Two planetary stages in a robot joint share one fixed internal gear. Design that gear. The datum is the rear face of the front ring, against which it is clamped; depths run rearward.

- Planets: three in each stage, 40 teeth, module 0.4, 20°, on a 12 mm radius. The first row lies at 0.05 to 8.05 mm and carries 333 N a mesh; the second lies at 15.2 to 19.2 mm and carries 56 N.
- A bearing seat is bonded into the same teeth from 8.4 to 14.4 mm. All of these enter from the rear.
- A shield, 41.6 × 0.5 mm, closes the rear at 20 mm.
- Front ring: a 44.02 mm seat, free for 0.8 mm ahead of the datum.
- Housing: a 43.6 mm bore behind, 53 mm of room around the clamped zone.
- Six M2 screws pass on a 24 mm radius, at 30° and every 60°. Three 2.5 mm spring pins at 24.25 mm, at 15°, 135° and 255°, take 23.3 N m.
- Mesh backlash 0.02 mm in the first row. 2,000 a year.

A planet of 8 mm pitch radius at 12 mm puts the ring's pitch radius at 20 mm, which is 100 teeth. One tooth form runs right through, so a single broach stroke cuts the teeth for both stages and for the bearing seat. The rear mouth is chamfered to lead them in.

The steel is 42CrMo4 tube, tempered to 30 HRC before machining and left so. Nothing is hardened after broaching, so nothing distorts the thin ring. Hollow flanks spread the contact: an estimated 520 MPa against 700 allowed, still to be tested.

A 52 mm flange, 1.5 mm thick, is clamped between front ring and housing. Each spring pin brings 23.3 / (3 × 0.02425) = 320 N, or 85 MPa on the hole's wall.

A short 43.99 mm nose centres it in the front ring, and the 43.57 mm sleeve centres the housing. Nose, sleeve and bore are turned in one chucking. About 1.3 mm of steel stays behind the tooth roots.

The part in build123d (millimetres):

```python
"""Ring gear.

Its origin lies in the nose's front face, 0.8 mm ahead of the brief's datum, and +z runs rearward.
Names that end in _AT are depths behind the front ring's front face, which is RING_T = 7 mm ahead of the datum.
"""

import math
from build123d import *

LEAD = 0.3
BREAK = 0.15
SLIP = 0.03
RETAINED = 0.02
M2 = (2, 0.4, 2.2)
DOWEL_D = 2.5
OUTPUT_BEARING = (35, 44, 5, 37.6)  # 6707-2RS
MODULE, PRESSURE_ANGLE = 0.4, 20
RING_TEETH = 100
THINNING = 0.01
RING_LEAD = 0.6
BOLT_R, BOLTS, SCREW_ANGLE = 24, 6, 30  # 6 x M2 pass through the flange
RING_LIP = 1.2
RING_T = 7
RING_DOWELS, RING_DOWEL_R, RING_DOWEL_ANGLE = 3, 24.25, 15  # tight in front ring and ring gear, they pass the reaction torque without play
NOSE_AT = RING_LIP + OUTPUT_BEARING[2]
NOSE_ID, GEAR_FLANGE_D, GEAR_FLANGE_T, SLEEVE_D = 41.8, 52, 1.5, 43.6
SHIELD_AT = 27
SHIELD_T = 0.5
WEB_AT = RING_T + GEAR_FLANGE_T


def polar(radius, angle):
    return radius * math.cos(math.radians(angle)), radius * math.sin(math.radians(angle))


def chamfered(corners):
    """A closed outline of (diameter, z) or (diameter, z, chamfer) corners as (radius, z) points."""
    points = [Vector(c[0] / 2, c[1]) for c in corners]
    out = []
    for k, (point, corner) in enumerate(zip(points, corners)):
        sides = (points[k - 1], points[(k + 1) % len(points)])
        out += [point + (side - point).normalized() * corner[2] for side in sides] if len(corner) > 2 else [point]
    return [(p.X, p.Y) for p in out]


def half_section(corners, front=0):
    """The sketch of a turned piece; front is the depth at which its origin lies."""
    with BuildSketch(Plane.XZ) as section:
        Polygon(*[(r, z - front) for r, z in chamfered(corners)], align=None)
    return section.sketch


def face_at(z, inward):
    """A plane to drill from: inward is +1 from the front, -1 from the rear."""
    return Plane((0, 0, z), x_dir=(1, 0, 0), z_dir=(0, 0, -inward))


def pattern(radius, count, start, z, inward):
    """Places for holes that are drilled from the face at z."""
    return [face_at(z, inward).location * Pos(*polar(radius, -inward * (start + k * 360 / count))) for k in range(count)]


def flank(teeth, thinning=THINNING, internal=False):
    """Three (radius, half angle) points on an involute flank, from root to tip; internal: the gaps of a ring gear."""
    pitch = MODULE * teeth / 2
    base = pitch * math.cos(math.radians(PRESSURE_ANGLE))
    low, high = (pitch - MODULE, pitch + 1.25 * MODULE) if internal else (pitch - 1.25 * MODULE, pitch + MODULE)
    involute = lambda r: math.tan(math.acos(base / r)) - math.acos(base / r)
    half = (math.pi * MODULE / 2 + (thinning if internal else -thinning)) / (2 * pitch) + involute(pitch)
    return low, [(r, math.degrees(half - involute(r))) for r in (max(low, base), pitch, high)]


def gear_outline(teeth, thinning=THINNING, internal=False):
    """A spur gear's section, with a tooth on +x."""
    root, points = flank(teeth, thinning, internal)
    (foot, foot_half), _, (tip, tip_half) = points
    step, edges = 360 / teeth, []
    for a in (k * step for k in range(teeth)):
        edges += [Edge.make_three_point_arc(*[polar(r, a + side * half) for r, half in points]) for side in (-1, 1)]
        edges.append(Edge.make_three_point_arc(polar(tip, a - tip_half), polar(tip, a), polar(tip, a + tip_half)))
        edges.append(Edge.make_three_point_arc(polar(root, a + foot_half), polar(root, a + step / 2), polar(root, a + step - foot_half)))
        if foot > root:
            edges += [Edge.make_line(polar(root, a + side * foot_half), polar(foot, a + side * foot_half)) for side in (-1, 1)]
    return Face(Wire(edges))


nose, sleeve, end = OUTPUT_BEARING[1] + RETAINED - SLIP, SLEEVE_D - SLIP, SHIELD_AT + SHIELD_T
bore = MODULE * (RING_TEETH - 3)  # half a module inside the tips
with BuildPart() as gear:
    revolve(half_section([(NOSE_ID, NOSE_AT), (nose, NOSE_AT, LEAD), (nose, RING_T), (GEAR_FLANGE_D, RING_T, BREAK), (GEAR_FLANGE_D, WEB_AT, BREAK), (sleeve, WEB_AT),
                          (sleeve, end, LEAD), (NOSE_ID, end), (NOSE_ID, SHIELD_AT), (bore, SHIELD_AT, RING_LEAD + MODULE / 2), (bore, RING_T), (NOSE_ID, RING_T)], NOSE_AT), axis=Axis.Z)
    extrude(gear_outline(RING_TEETH, internal=True), end - NOSE_AT, dir=(0, 0, 1), mode=Mode.SUBTRACT)
    with Locations(*pattern(BOLT_R, BOLTS, SCREW_ANGLE, RING_T - NOSE_AT, 1)):
        Hole(M2[2] / 2, GEAR_FLANGE_T)
    with Locations(*pattern(RING_DOWEL_R, RING_DOWELS, RING_DOWEL_ANGLE, RING_T - NOSE_AT, 1)):
        Hole(DOWEL_D / 2, GEAR_FLANGE_T)

result = gear.part
```
